We need the piece that joins a bought propeller to a bought motor on a small pusher aircraft, 20 a year.

Motor side: a flat face 30 mm across, with a centring spigot 8 mm in diameter and 2 mm high. Four M3 threads, 7 mm deep, lie on an 18 mm circle. Cooling vents begin just outside the flat face and must stay open.

Propeller side: a hub 26 mm across and 10 mm thick with an 8 mm bore, then a 1.6 mm washer and an M8 nut whose thread is 13.5 mm deep.

The motor gives 2.3 N m, 3 N m at peak, at 9,500 rpm. The thrust of 65 N presses the propeller toward the motor. There are no drive pins, so the hub is held by friction alone. Runout shakes the whole airframe: keep it low.

Runout decides how this is made. Stud and propeller seat are turned in one chucking from 6061-T6 bar, so they are true to each other. The 8.02 mm pilot bore follows in soft jaws, and the screw holes on the mill.

The flange is 28 mm across: it backs the whole 26 mm hub and stays clear of the vents. It is 8 mm thick, with counterbores 4 mm deep, so the M3 heads lie 1 mm under the seat. M3 x 10 screws then reach 6 mm into the motor's threads.

The M8 stud is 23 mm long. Its first 7 mm are plain and centre the hub; 11.4 mm stand out past the washer for the nut.

With a friction of 0.2 at a mean radius of 9.3 mm, 3 N m needs 3,000 / (0.2 x 9.3) = 1,600 N of clamping. On the thread's 36.6 mm2 that is 44 MPa, well within the alloy.

CAD program (CadQuery, mm):

```python
"""Propeller adapter."""

import cadquery as cq

ADAPTER_D, ADAPTER_T, ADAPTER_PCD, ADAPTER_SINK, PILOT_D, PILOT_L = 28, 8, 18, 4, 8, 2
ADAPTER_STUD = 23

r, end = ADAPTER_D / 2, ADAPTER_T + ADAPTER_STUD

result = (
    cq.Workplane("XZ")
    .polyline([
        (PILOT_D / 2 + 0.01, 0), (r - 0.5, 0), (r, 0.5), (r, ADAPTER_T - 0.5), (r - 0.5, ADAPTER_T),
        (4, ADAPTER_T), (4, end - 1), (3, end),
        (0, end), (0, PILOT_L + 1), (PILOT_D / 2 + 0.01, PILOT_L + 1),
    ])
    .close()
    .revolve(360, (0, 0, 0), (0, 1, 0))
    .copyWorkplane(cq.Workplane("XY", origin=(0, 0, ADAPTER_T)))
    .polarArray(ADAPTER_PCD / 2, 45, 360, 4)
    .cboreHole(2 * 1.7, 2 * 3, ADAPTER_SINK)
)
```
